Between a corkscrew's worm and its handle sits a flat pivoting link, which this brief covers. It carries the pull of the cork and gives a spring something to hold.

From the rivet's centre, x toward the worm's point, in mm:
- It turns on a 2.5 mm rivet in a slot 2.0 wide. The worm's point is 60 away and should wander no more than 1 mm each way.
- The worm begins as a straight shank of 2.8 mm wire with its axis at y = −1.2. It reaches back to x = 8.8, with flats 1.95 apart as far as x = 12.
- A spring arm in the handle presses toward the rivet at about 65 N per mm. Its face would rest 2.2 from the centre if nothing were there.
- It must hold the worm square to the handle, and folded 87° away, against 120 N·mm when square.
- Pull: 450 N. Quantity: 100,000 a year.

The point magnifies any looseness in the slot, so thickness matters most. I blank the tang from 2 mm stainless 420, weld the worm in, harden both to 50 HRC and grind the faces to 1.95 mm. With about 6.6 mm of tang in the slot, 0.05 mm of play becomes 0.5 mm at the point.

The heel is a flat 3.2 mm behind the rivet. It lifts the arm 1 mm, so about 65 N keeps the worm square. Its corners are rounded by 0.6 mm, so that the arm rides over them. Folded, the arm lies on the flank, 2.6 mm out, and presses more lightly. The flat reaches 2.0 mm from the rivet's centre each way, so the arm's push alone holds 65 N × 2.0 mm = 130 N·mm, against the 120 needed. A 1.0 mm corner would end the flat at 1.6 mm and hold only 104 N·mm, 16 short. Friction comes on top: at a coefficient of only 0.1 it adds 65 N × 0.1 × 3.2 mm = 21 N·mm at the heel and 8 at the rivet, 159 in all. The holding torque is still to be measured.

The tang is 5.2 mm wide with a 2.6 mm hole, which leaves 1.3 mm each side: 450 N over 5.1 mm² is 89 MPa. That rim is too thin to punch beside, so the hole is drilled. At the far end a notch 4 mm long and 2.8 mm high takes the wire, welded along its end and flank.

The model, in OpenSCAD:

```openscad
// Worm tang.

$fn = 96;

PLAY = 0.1;
WORM_RIVET_D = 2.5;  // shank
WORM_HOLE = WORM_RIVET_D + PLAY;
WORM_FLAT = 3.2;
WIRE_D = 2.8;
TANG_T = 1.95;
TANG_W = 5.2;
TANG_END = 12.8;
HEEL_R = [0.6, 0.6];  // the corners toward the pull and toward shut
TIP_R = 0.5;
SHANK_AT = [8.8, (WIRE_D - TANG_W) / 2];

half = TANG_W / 2;
notch_y = SHANK_AT[1] + WIRE_D / 2;
eps = 0.01;

// quarter arc about c, counterclockwise from angle start
function arc(c, r, start) =
    let (n = $fn / 4)
    [for (i = [0:n]) c + r * [cos(start + 90 * i / n), sin(start + 90 * i / n)]];

module profile() {
    polygon(concat(
        arc([-WORM_FLAT + HEEL_R[0], half - HEEL_R[0]], HEEL_R[0], 90),
        arc([-WORM_FLAT + HEEL_R[1], -half + HEEL_R[1]], HEEL_R[1], 180),
        [[SHANK_AT[0], -half], [SHANK_AT[0], notch_y], [TANG_END, notch_y]],
        arc([TANG_END - TIP_R, half - TIP_R], TIP_R, 0)
    ));
}

difference() {
    linear_extrude(height = TANG_T, center = true)
        profile();
    cylinder(d = WORM_HOLE, h = TANG_T + 2 * eps, center = true);
}
```
